- Closes and finishes each side of a prosthetic knee. It comes off without unscrewing, for service.
- Datum: the cheek's outer face, on the knee axis. The cheek is 54 mm across.
- It holds on to a metal flange with two opposite tips, 42 mm across, one straight up and one straight down. From the cheek up to 1.5 mm the tips are undercut to 40.2 mm.
- Screw heads, and on one side a sensor board, stand up to 7 mm above the cheek.
- The side cover sends a bridge in to 21.5 mm from the axis, 9 mm wide and up to 5.7 mm high. It comes from the front, 30° below level, so 120° from the upper tip. The sensor's lead runs out under it. The disc mustn't turn.
- No more than 12 mm may stand out under trousers.
- Knocks, sweat and rain; the colour matches the covers.
- 6,000 a year, two per leg.

6,000 a year justifies a mould, and PA6 is tough enough to snap on and off. The disc is a cup 46 mm across and 10 mm high with a 1.6 mm wall. That leaves 8.4 mm inside, over 7 mm of screws and board.

A shallow bead runs round the mouth at 41.1 mm. It catches only behind the flange's two tips, by 0.45 mm each, so the cup goes slightly oval instead of stretching all round. The mould's core is 42.8 mm across behind the bead, so there the bead must give 0.85 mm a side, all round. That stretches it by about 4%, which unfilled PA6 stands while it is still warm.

A 9.5 mm notch in the rim fits over the cover's bridge and stops the disc turning. Two small notches in the edge take a blade to pry it off. The sides taper by 3° for the mould, and a 4 mm radius at the outer edge slides under cloth. Paint gives the covers' colour.

The model, in CadQuery:

```python
"""Pivot disc. Its notch takes the cover's bridge, which keeps it from turning."""

import math
import cadquery as cq


def tan(degrees):
    return math.tan(math.radians(degrees))


DRAFT, SHUT_OFF = 1, 3  # degrees, on moulded walls and where the mould's halves shut on each other
RETAINER_TIP = 42
RETAINER_CATCH = (40.2, 1.5)
COVER_GAP = 0.25
DISC_D, DISC_H, DISC_WALL, DISC_EDGE, DISC_BARB = 46, 10, 1.6, 4, 0.45
DISC_SHOULDER = DISC_D - 2 * (DISC_H - DISC_EDGE) * tan(SHUT_OFF)
PRY_NOTCH = (1.5, 6, 1)
BRIDGE_ANGLE = 210
BRIDGE_W = 9
BRIDGE_H = 5.8


def half(outline):
    """The half section of a turned piece."""
    section = cq.Workplane("XZ").moveTo(outline[0][0] / 2, outline[0][1])
    for d, z, *radius in outline[1:]:
        if radius:
            section = section.radiusArc((d / 2, z), radius[0])
        else:
            section = section.lineTo(d / 2, z)
    return section.close()


def disc_body():
    return half([(0, 0), (DISC_D, 0), (DISC_SHOULDER, DISC_H - DISC_EDGE), (DISC_SHOULDER - 2 * DISC_EDGE, DISC_H, -DISC_EDGE), (0, DISC_H)]).revolve(360, (0, 0), (0, 1))


def disc_room():
    barb, catch, roof = RETAINER_TIP - 2 * DISC_BARB, RETAINER_CATCH[1], DISC_H - DISC_WALL
    room = half([(0, 0), (RETAINER_TIP + 0.2, 0), (barb, 0.7), (barb, catch - 0.25), (DISC_D - 2 * DISC_WALL, catch + 0.22), (DISC_SHOULDER - 2 * DISC_WALL, DISC_H - DISC_EDGE),
                 (DISC_SHOULDER - 2 * DISC_EDGE, roof, DISC_WALL - DISC_EDGE), (0, roof)]).revolve(360, (0, 0), (0, 1))
    bridge = cq.Workplane("XY").center(DISC_D / 2, 0).rect(DISC_D, BRIDGE_W + 2 * COVER_GAP).extrude(BRIDGE_H, taper=DRAFT)
    room = room.union(bridge)
    for side in (-1, 1):  # on either cheek, one pry notch lies at the flange's upper tip
        notch = (
            cq.Workplane("XY")
            .box(*PRY_NOTCH, centered=(False, True, False))
            .translate((DISC_D / 2 - PRY_NOTCH[0], 0, 0))
            .rotate((0, 0, 0), (0, 0, 1), side * (BRIDGE_ANGLE - 90))
        )
        room = room.union(notch)
    return room


result = disc_body().cut(disc_room())
```
